- Job: supports the inner side of a guide sprocket that stands out from a plate on one M10 bolt.
- Datum: the plate's face. The sprocket's two ball bearings, 15 mm bore, fill the space from 12 to 38 mm in front of it. Another piece enters from the far side; this piece may use the first 12.5 mm of bore.
- In some places the bolt passes through a slot 11 mm wide, along which the sprocket is shifted. An M8 screw then pushes on this piece from the side, 5 mm in front of the plate.
- The chain runs round the sprocket at a radius of 20.7 mm or more; its plates come within 7 mm of the plate's face. The teeth start 12.2 mm from it.
- Load: 2.2 kN across the bolt, 25 mm from the plate.
- Splinters and dust.
- 160 a year.

The sprocket's pull, 2.2 kN at 25 mm, tries to tip the sleeve with 55 N m. A wide foot resists that. At 38 mm across, a full round foot stays flat, with no gap at its rim, from 8 x 55 / 0.038 = 11.6 kN of clamping. Over the slot, which takes away a third of its area, it needs up to 14 kN. An M10 bolt of class 8.8 gives about 25 kN when properly tightened. The foot also bridges the 11 mm slot. It can't grow much more, because the chain passes at a radius of 20.7 mm and this flange ends at 19.

The flange is 10 mm thick. That puts the M8 screw on the middle of its rim and keeps it 2.2 mm short of the teeth. A 20 mm shoulder then adds 2 mm, so that only the bearing's inner ring is touched. The spigot, 14.98 mm across and 12 mm long, slides into the bearing; the bore is 10.25 mm.

Seat and bore are turned in one chucking from C45 bar, so they run true to each other. C45 takes the screw's pressure on the rim.

CAD program (build123d, mm):

```python
"""Snub sleeve. Its wide flange bridges the plate's slot and takes the overhung sprocket's moment."""

from build123d import *

SIDES = (-1, 1)
SPRING_D = 40
SEAT_T = 5
SEAT_SPIGOT = (26, 20)
SEAT_STUB = (16, 8)
SHAFT_D = 48.3
JOURNAL_D = 35
BUSH_L = 20
BALL_L = 25
JOURNAL_SEAT_D = JOURNAL_D + 0.01
JOURNAL_END_D = JOURNAL_D - 0.2
JOURNAL_OUT = 3
SPIGOT_D, JOURNAL_IN, COLLAR_D, COLLAR_L, WELD_BEVEL = 38.8, 12, SHAFT_D, 22, 3.5
HANGER_L = 50
HANGER_Y = (-490, 716)
LEVER_T = 20
LEVER_Y = 745
BALL_OUT = (BALL_L - BUSH_L) / 2
COLLAR_Y = [y - k * (HANGER_L / 2 + BALL_OUT) for k, y in zip(SIDES, HANGER_Y)]
SQUARE_L = LEVER_T - 1
FRONT_JOURNAL_L, REAR_JOURNAL_L = JOURNAL_OUT + HANGER_L + BALL_OUT, LEVER_Y + SQUARE_L - COLLAR_Y[1]  # from the end to the collar
CHEEK_GAP = 50
WHEEL_W = 26
WHEEL_BORE = 15
SLEEVE_D, SLEEVE_L, SLEEVE_BORE, SLEEVE_SPIGOT, SNUB_FLANGE = 20, (CHEEK_GAP - WHEEL_W) / 2, 10.25, (WHEEL_BORE - 0.02, 12), (38, 10)


def turned(profile):
    """A piece turned about z, from the diameters and heights (d, z) of its outline."""
    with BuildPart() as part:
        with BuildSketch(Plane.XZ):
            Polygon((0, profile[0][1]), *[(d / 2, z) for d, z in profile], (0, profile[-1][1]), align=None)
        revolve(axis=Axis.Z)
    return part.part


LEAD_IN = 1


def stub(d, length, z, way, lead_in=LEAD_IN):
    """The outline of a chamfered stub that stands out up or down from z, in rising order."""
    return [(d, z), (d, z + way * (length - lead_in)), (d - 2 * lead_in, z + way * length)][::way]


def journal_profile(length):
    seat, weld = length - BALL_L, length + COLLAR_L
    return [*stub(JOURNAL_END_D, seat - LEAD_IN, seat - LEAD_IN, -1), (JOURNAL_SEAT_D, seat), (JOURNAL_SEAT_D, length),
            (COLLAR_D, length), (COLLAR_D, weld - WELD_BEVEL), (COLLAR_D - 2 * WELD_BEVEL, weld), *stub(SPIGOT_D, JOURNAL_IN, weld, 1)]


PROFILES = {
    "spring_seat": [*stub(*SEAT_STUB, 0, -1), (SPRING_D, 0), (SPRING_D, SEAT_T), *stub(*SEAT_SPIGOT, SEAT_T, 1)],
    "front_journal": journal_profile(FRONT_JOURNAL_L),
    "rear_journal": journal_profile(REAR_JOURNAL_L),
    "roller_sleeve": [(SLEEVE_D, 0), (SLEEVE_D, SLEEVE_L), *stub(*SLEEVE_SPIGOT, SLEEVE_L, 1, 0.5)],
    "snub_sleeve": [(SNUB_FLANGE[0], 0), SNUB_FLANGE, (SLEEVE_D, SNUB_FLANGE[1]), (SLEEVE_D, SLEEVE_L), *stub(*SLEEVE_SPIGOT, SLEEVE_L, 1, 0.5)],
}
profile = PROFILES["snub_sleeve"]

with BuildPart() as sleeve:
    add(turned(profile))
    Hole(SLEEVE_BORE / 2)

result = sleeve.part
```
